- Carries all windings of one limb of a three-phase transformer and insulates them from the core.
- Datum: centre of the limb. The limb is 30 mm wide and 42 mm deep, and the window between the yokes is 90 mm high. The next coil's centre is 60 mm to the side.
- The windings start with 0.81 mm wire and build out to 29 mm from the centre at the sides.
- Up to nine leads leave at the upper front. The thinner ones, up to 3 mm over their insulation, lie at 7 mm pitch, 3.5, 10.5 and 17.5 mm either side of centre. Thick output leads pass 38 mm in front of the centre.
- One tail leaves at the rear, 17.5 mm to the left or the right.
- It must not be possible to wind it upside down.
- Up to 130 °C continuously; flame-retardant.
- 6,000 a year.

Heat, flame rating and winding pressure point to glass-filled, flame-retardant polyamide, injection moulded.

Two cores form the bore and meet at its waist. There the play is 0.3 mm over limb and stack, and 0.6° of draft opens it toward both ends. Slides to front and rear form the outside, so the tube is drafted that way and the flanges thin from 2 to 1.6 mm at their edges. The tube's wall is 1.1 to 1.8 mm, and its corners have a 1.5 mm radius for the first wire.

The height of 89.5 leaves 0.5 in the window. Flanges 58 wide leave 2 mm to the next bobbin.

Six slots, 3.6 wide at 7 pitch, let the thinner leads out along the slides' pull. The fingers between them stop 35.5 from the centre, which leaves room for the thick leads beyond their tips. Front and rear, top and bottom are alike, so either end can be up and the tail finds a slot on either side.

CAD program (build123d, mm):

```python
"""Bobbin. Built about its middle; the two ends are alike."""

from math import radians, tan
from build123d import *

DRAFT = 0.6
SLOPE = tan(radians(DRAFT))
LIMB = 30
WINDOW_H = 90
STACK = 42
BOBBIN_H = WINDOW_H - 0.5
BORE_PLAY = 0.3  # over limb and stack, at the waist
TUBE_W, TUBE_D, TUBE_R = 33.4, 45.6, 1.5
FLANGE_W, FLANGE_D, FLANGE_T, FLANGE_R = 58, 80, 2, 6
FINGER_Y, FINGER_R, EAR_R = 35.5, 1, 2.5
LEAD_SLOT_W, LEAD_SLOT_PITCH, LEAD_SLOTS, LEAD_SLOT_ROOT = 3.6, 7, 6, 23.5
OUTER_SLOT_X = (LEAD_SLOTS - 1) * LEAD_SLOT_PITCH / 2


def mirrored(half):
    """A closed outline from its right half."""
    return half + [(-u, v) for u, v in reversed(half)]


def tube_section():
    """The outside of the bobbin's tube, drafted to front and rear."""
    with BuildSketch() as section:
        Polygon(mirrored([(TUBE_W / 2, -TUBE_D / 2), ((TUBE_W + SLOPE * TUBE_D) / 2, 0), (TUBE_W / 2, TUBE_D / 2)]), align=None)
        fillet(section.vertices().filter_by(lambda v: abs(v.Y) > 1), TUBE_R)
    return section.sketch


def lead_ways():
    """The slots between a flange's rear fingers, and the room beyond their tips."""
    edge = FLANGE_D / 2
    with BuildSketch() as ways:
        with Locations((0, FINGER_Y)):
            Rectangle(2 * OUTER_SLOT_X, edge, align=(Align.CENTER, Align.MIN))
        with Locations((0, LEAD_SLOT_ROOT)), GridLocations(LEAD_SLOT_PITCH, 0, LEAD_SLOTS, 1):
            Polygon(mirrored([(LEAD_SLOT_W / 2, 0), (LEAD_SLOT_W / 2 + SLOPE * edge, edge)]), align=None)
    return ways.sketch


top, edge = BOBBIN_H / 2, FLANGE_D / 2
with BuildPart() as bobbin:
    with BuildSketch(Plane.XY.offset(top)) as flange:
        Trapezoid(FLANGE_W, edge, 90 - DRAFT, align=(Align.CENTER, Align.MIN))
        fillet(flange.vertices().group_by(Axis.Y)[-1], FLANGE_R)
        add(lead_ways(), mode=Mode.SUBTRACT)
        fillet(flange.vertices().group_by(Axis.Y)[-2], FINGER_R)
        fillet(flange.vertices().group_by(Axis.Y)[-1].sort_by(Axis.X)[1:3], EAR_R)
    extrude(amount=-FLANGE_T)
    split(bisect_by=Plane((0, 0, top - FLANGE_T), z_dir=(0, -SLOPE, 1)))  # the flange thins toward its edge
    mirror(about=Plane.XZ)
    extrude(tube_section(), amount=top)
    with BuildSketch():
        Rectangle(LIMB + BORE_PLAY, STACK + BORE_PLAY)
    extrude(amount=top, taper=-DRAFT, mode=Mode.SUBTRACT)
    mirror(about=Plane.XY)

result = bobbin.part
```
